Hollow shaft of a robot joint's motor; 2,000 a year. Positions in mm from its front end:
- 0 to 7: ball bearing, bore 35.
- 8 to 21: the gear's wave generator, bore 37, pressed on; it thrusts both ways.
- 48 to 55: ball bearing, bore 35, which takes the thrust.
- 55 to 65: spacer sleeve, bore 35.
- 65 to 97: magnet rotor, bore 34, bonded.
- 120 to 126: brake ratchet, 1.5 thick, and encoder ring, both bore 32. The ratchet must not turn on the shaft; the ring has a set screw.
- A wire tube of 23 diameter passes through and must not touch.
- Speed 2,420 rpm; up to 6 N·m from the ratchet.

Bearings, gear, rotor and brake slide onto this shaft, so its diameters fall from a 38.5 mm collar toward both ends. The wave generator goes on from the front and meets the collar at 21 mm. The rear bearing comes from the other end, passes the 33.95 mm rotor seat, and stops against the collar at 48 mm. Rearward thrust goes through the collar; forward thrust goes through the bonded rotor and the sleeve.

The 25 mm bore leaves 1 mm all round the wire tube and 3.5 mm of wall at the thin tail, or 2.2 mm at its flat.

A flat on the tail, 14.7 mm from the axis, drives the ratchet and gives the encoder ring's set screw a seat. The ratchet touches only 1.5 mm of its length: 6 N·m makes about 300 MPa at the flat's edge. Aluminium would be crushed there, so the shaft is 42CrMo4, turned from bar, with the flat milled afterwards.

CAD program (build123d, mm):

```python
"""Large motor shaft. Its front end lies at z = -4, and z runs toward the ratchet's end."""

import math
from dataclasses import dataclass
from functools import cache
from build123d import *

PLAY = 0.05
PRESS = 0.03


def o_ring_groove(bore, cord):
    """Radius of the cord's middle, and width and depth of its groove."""
    return (bore + cord) / 2, cord + 0.5, round(0.77 * cord, 2)


@dataclass(frozen=True)
class Port:
    """The mouth of a link: a spigot enters its bore with its key pin in a slot, and a band covers the radial screws."""
    d: float
    bore: float
    depth: float
    screw: int
    count: int

    seat_r = property(lambda p: p.d / 2 - BAND_SEAT)
    thread_l = property(lambda p: 2 * p.screw - 0.5)
    angles = property(lambda p: [BAND_SCREW_ANGLE + (k + 0.5) * 360 / p.count for k in range(p.count)])


BAND_SEAT = 0.6
BAND_SCREW_ANGLE = 90
SHOULDER_PORT = Port(149, 138, 10, 4, 16)


@dataclass(frozen=True)
class Rear:
    """Shaft, brake and board sizes, which the large and the medium module share"""
    name: str
    journal: float
    rotor_seat: float
    tail: float
    shaft_bore: float
    tube_d: float
    tube_bore: float
    pin_r: float
    pivot_y: float
    column_r: float
    board_r: float
    board_flat: float
    tongue_x: float
    track_r: float  # master track of the two code rings
    pressure_t: float  # middle grade of the clutch's pressure ring
    link_y: float  # the camera link's two sockets on the drive board
    sockets: tuple  # J1 to J6 of the drive board: power by tube and by neck, bus by tube and by neck, motor, brake
    clamp_angles: tuple = ()  # pairs of screws that hold the preload plate down close to the clutch spring

    bearing_d = property(lambda r: r.journal + 12)
    seat_ring = property(lambda r: (r.bearing_d, SEAT_CORD))
    cam_seat = property(lambda r: r.journal + 2)
    flat = property(lambda r: round(0.46 * r.tail, 1))
    root_r = property(lambda r: r.pin_r - CATCH_D / 2 - ROOT_CLEAR)
    ring_seat = property(lambda r: r.tube_d - 1)
    guide_r = property(lambda r: r.ring_seat / 2 + 2)
    disc_r = property(lambda r: r.pin_r + 7)
    rim_r = property(lambda r: r.disc_r - RIM_W)
    spring_room = property(lambda r: -DISC_TOP - LINING_T - r.pressure_t)
    clamp_r = property(lambda r: r.disc_r + 5.5)
    clamps = property(lambda r: [polar(side * r.clamp_r, a) for a in r.clamp_angles for side in (1, -1)])
    bridge_y = property(lambda r: -r.pin_r - 6.5)
    fork_x = property(lambda r: r.pin_r + 6)
    solenoid_x = property(lambda r: -r.pin_r - 14.5)
    columns = property(lambda r: four(r.column_r, COLUMN_ANGLE))
    encoder_sockets = property(lambda r: ((0, 5 - r.board_r), (0, 14.5 - r.board_r)))  # on the encoder and the drive board


HEAVY = Rear("Heavy", 35, 34, 32, 25, 23, 18, 23, -24, 47, 52, 33, 35, 26, 0.75, -21, ((-23, 18), (27, 19), (-20, -21), (17, -24), (0, 25), (-37, 17)), (27, 90, 153))


@dataclass(frozen=True)
class Module:
    """One size of joint. z runs from the output seam to the cap, and the neck points along x."""
    name: str
    port: Port
    rear: Rear
    drum: tuple  # across, at the seam and at the cap's top
    axis_z: float  # seam to the neck's axis
    neck_l: float  # axis to the neck's mouth
    edge: tuple  # the slanted rim, away from the neck and at the neck
    ring: tuple  # width of the cap ring, likewise
    top: float
    face_d: float
    shoulder: float
    cap_screws: tuple  # radius, angle from the neck
    post_l: float
    cavity_d: float
    gear_d: float  # catalogue sizes of the hat-type strain wave gear, from here to hat_w
    gear_circle: float
    spline_d: float
    spline_circle: float
    cup_d: float
    spline_w: float
    roller_w: float
    hat_w: float
    plate_w: float
    o_ring: tuple  # bore and cord
    face_ring: tuple  # likewise, of the O-ring under the circular spline
    screw: int
    screws: int
    gear_screw_l: float
    output_screw_l: float
    stator_d: float  # frameless motor, from here to turns_w
    rotor_d: float
    stack_w: float
    turns_w: float
    lead_hole: float
    window: tuple  # cable way from the neck to the boards: width, from z, to z
    clutch: tuple  # disc spring: thickness, squeeze, N as fitted

    roller_z = property(lambda m: SEAM + m.spline_w)
    hat_z = property(lambda m: m.roller_z + m.roller_w)
    plate_z = property(lambda m: m.hat_z + m.hat_w)
    seat_z = property(lambda m: m.plate_z + m.plate_w)
    bearing_z = property(lambda m: m.seat_z - 2 - BEARING_W)
    sleeve_z = property(lambda m: m.bearing_z + BEARING_W)
    stack_z = property(lambda m: m.seat_z + 1 + m.turns_w)
    web_z = property(lambda m: m.stack_z + m.stack_w + m.turns_w + 1)
    floor_z = property(lambda m: m.web_z + WEB + BRAKE_RECESS)
    race_r = property(lambda m: (m.gear_circle + m.spline_circle) / 4)
    groove = property(lambda m: o_ring_groove(*m.o_ring))
    face_groove = property(lambda m: o_ring_groove(*m.face_ring))
    lead_x = property(lambda m: m.stator_d / 2 - 1.2 - m.lead_hole / 2)
    gear_thread_l = property(lambda m: m.roller_z + 1 + m.gear_screw_l - m.seat_z + 1.5)
    output_head_z = property(lambda m: m.screw + 0.2 - m.port.depth)

    def drum_r(self, z):
        return (self.drum[0] + (self.drum[1] - self.drum[0]) * z / self.top) / 2

    def cap_r(self, z):
        return self.cavity_d / 2 + CAP_WALL - (z - self.edge[0] - self.ring[0]) * math.tan(math.radians(DRAFT))

    def rim(self, rings=0, lift=0):
        """The slanted plane of the housing's rim; with rings = 1, that of the cap's."""
        far, near = (e + rings * w for e, w in zip(self.edge, self.ring))
        return Plane((0, 0, (far + near) / 2 + lift), x_dir=(self.drum[1], 0, near - far), z_dir=(far - near, 0, self.drum[1]))


COLUMN_ANGLE = 54
LARGE = Module(
    "Large", SHOULDER_PORT, HEAVY, drum=(150, 155), axis_z=88, neck_l=92, edge=(120, 166), ring=(13, 5), top=185, face_d=114, shoulder=10,
    cap_screws=(63, 34), post_l=65, cavity_d=145, gear_d=142, gear_circle=132, spline_d=110, spline_circle=100, cup_d=81, spline_w=14,
    roller_w=26, hat_w=3.5, plate_w=6.5, o_ring=(120, 1.5), face_ring=(86, 1.5), screw=5, screws=12, gear_screw_l=45, output_screw_l=30,
    stator_d=110, rotor_d=64, stack_w=32, turns_w=7, lead_hole=8, window=(60, 72, 136), clutch=(0.55, 0.75, 235))
SEAM = 3
WEB = 2
CAP_WALL = 2.2
DRAFT = 1.5
BEARING_W = 7
SEAT_CORD = 1
BRAKE_RECESS = 5
DISC_T = 2.2
LINING_T = 0.6
RIM_W = 4.5
ROOT_CLEAR = 0.7
DISC_TOP = LINING_T + DISC_T - BRAKE_RECESS
RATCHET_Z = 8
CATCH_D = 5
SHAFT_END = RATCHET_Z + 6
UP = (Align.CENTER, Align.CENTER, Align.MIN)


def polar(r, angle):
    return r * math.cos(math.radians(angle)), r * math.sin(math.radians(angle))


def four(r, angle):
    return [polar(r, a) for a in (angle, 180 - angle, 180 + angle, -angle)]


def outline(points, plane=Plane.XZ):
    """A closed sketch through corners (u, v); a third number chamfers that corner."""
    corners = []
    for k, (u, v, *size) in enumerate(points):
        here, beside = Vector(u, v), (points[k - 1], points[(k + 1) % len(points)])
        corners += [here + (Vector(*p[:2]) - here).normalized() * size[0] for p in beside] if size else [here]
    with BuildSketch(plane) as sketch:
        with BuildLine():
            Polyline(*corners, close=True)
        make_face()
    return sketch.sketch


def turned(*points, mode=Mode.ADD):
    """Revolves a half section (r, z) about z."""
    return revolve(outline(points), Axis.Z, mode=mode)


@cache
def make_motor_shaft(m):
    rear, c = m.rear, 0.3
    journal_r, cam_r, collar_r, bore_r = rear.journal / 2 + 0.005, (rear.cam_seat + PRESS) / 2, rear.journal / 2 + 1.75, rear.shaft_bore / 2
    front, tail_z, end = SEAM - BEARING_W, m.floor_z + RATCHET_Z, m.floor_z + SHAFT_END
    rotor_r, tail_r = (rear.rotor_seat - PLAY) / 2, (rear.tail - PLAY) / 2
    with BuildPart() as shaft:
        turned((bore_r, front), (journal_r, front, c), (journal_r, SEAM), (cam_r, SEAM, c), (cam_r, m.roller_z), (collar_r, m.roller_z), (collar_r, m.bearing_z),
               (journal_r, m.bearing_z), (journal_r, m.stack_z), (rotor_r, m.stack_z), (rotor_r, tail_z), (tail_r, tail_z), (tail_r, end, c), (bore_r, end))
        with Locations((rear.flat + 2, 0, tail_z)):
            Box(4, rear.tail, end - tail_z, align=UP, mode=Mode.SUBTRACT)
    return shaft.part


result = make_motor_shaft(LARGE)
```
